At each bow of a litter boat a mesh screen steers floating rubbish inward. The screen's frame has a horizontal member above and another below. Design one that does for all four places; 80 a year.

Along its length, take the inner upright's axis as 0. Uprights 30 mm square stand at 0 and 440, with M8 threads in their ends facing the member. The mesh between them has an edge trim 8.1 mm wide and up to 8.8 mm deep that needs holding along its whole length. At 267 an M8 × 50 screw passes through from the front into a strut that braces the upper member. The lower one carries a zinc anode on two M6 screws.

Worst load: the boat pushes its outer end against a quay with full thrust, 130 N. It may reach at most 50 mm past the outer upright's axis. The lower member runs under sea water.

The mesh needs a continuous groove, so I start from 30 × 30 mm profile with 8 mm slots in 6063. The slot grips the mesh's trim, and another takes the anode's nut.

The bar is 470 mm long, flush with both uprights. At each upright an 8.5 mm hole runs vertically through it. The M8 button head sits inside the slot that faces the upright, and the hex key reaches it through the hole, so no head stands proud. A third hole, fore and aft at 282 mm from the inner end, passes the strut's screw. All four bars have all three holes, which leaves one part to stock.

The quay acts 188 mm outside the strut: 130 × 188 = 24 N m. Counting only the front and rear skins, 48 mm² each and 27.8 mm apart, that is 18 MPa. The lower bar has no strut: held at the inner upright alone, it would see 130 × 455 = 59 N m, or 44 MPa, still well below the 170 MPa or so at which 6063-T6 yields. The bars are sawn, drilled in a jig and anodised. Anodising insulates, so the lower bars are filed to bare metal under the anode; otherwise the zinc would not protect them.

The part in CadQuery (millimetres):

```python
"""Guide bar, along z from its inner end; the inner upright's axis is at z = 15. x runs fore and aft, y is vertical."""

import math
import cadquery as cq

CLEAR = {3: 3.4, 4: 4.5, 5: 5.5, 6: 6.6, 8: 8.5}


def sin(a):
    return math.sin(math.radians(a))


def cos(a):
    return math.cos(math.radians(a))


BAR = 30
SLOT = 8.2
SLOT_LIP = 12.8
SLOT_FLOOR = 6
CORE = 6.8
GUIDE_L = 470
STRUT_ALONG = 282
SLOT_SIDE = [(SLOT / 2, BAR / 2), (SLOT / 2, SLOT_LIP), (8.25, SLOT_LIP), (8.25, 10), (4.3, SLOT_FLOOR)]
PROFILE_SIDE = [(BAR / 2, BAR / 2 - 1.5), (BAR / 2 - 1.5, BAR / 2), *SLOT_SIDE, *[(-x, y) for x, y in SLOT_SIDE[::-1]]]
PROFILE = [(round(x * cos(a) - y * sin(a), 2), round(x * sin(a) + y * cos(a), 2)) for a in range(0, 360, 90) for x, y in PROFILE_SIDE]

bar = cq.Workplane("XY").polyline(PROFILE).close().circle(CORE / 2).extrude(GUIDE_L)
y_holes = (
    cq.Workplane("XZ")
    .pushPoints([(0, BAR / 2), (0, GUIDE_L - BAR / 2)])
    .circle(CLEAR[8] / 2)
    .extrude(BAR, both=True)
)
x_hole = cq.Workplane("YZ").center(0, STRUT_ALONG).circle(CLEAR[8] / 2).extrude(BAR, both=True)

result = bar.cut(y_holes).cut(x_hole)
```
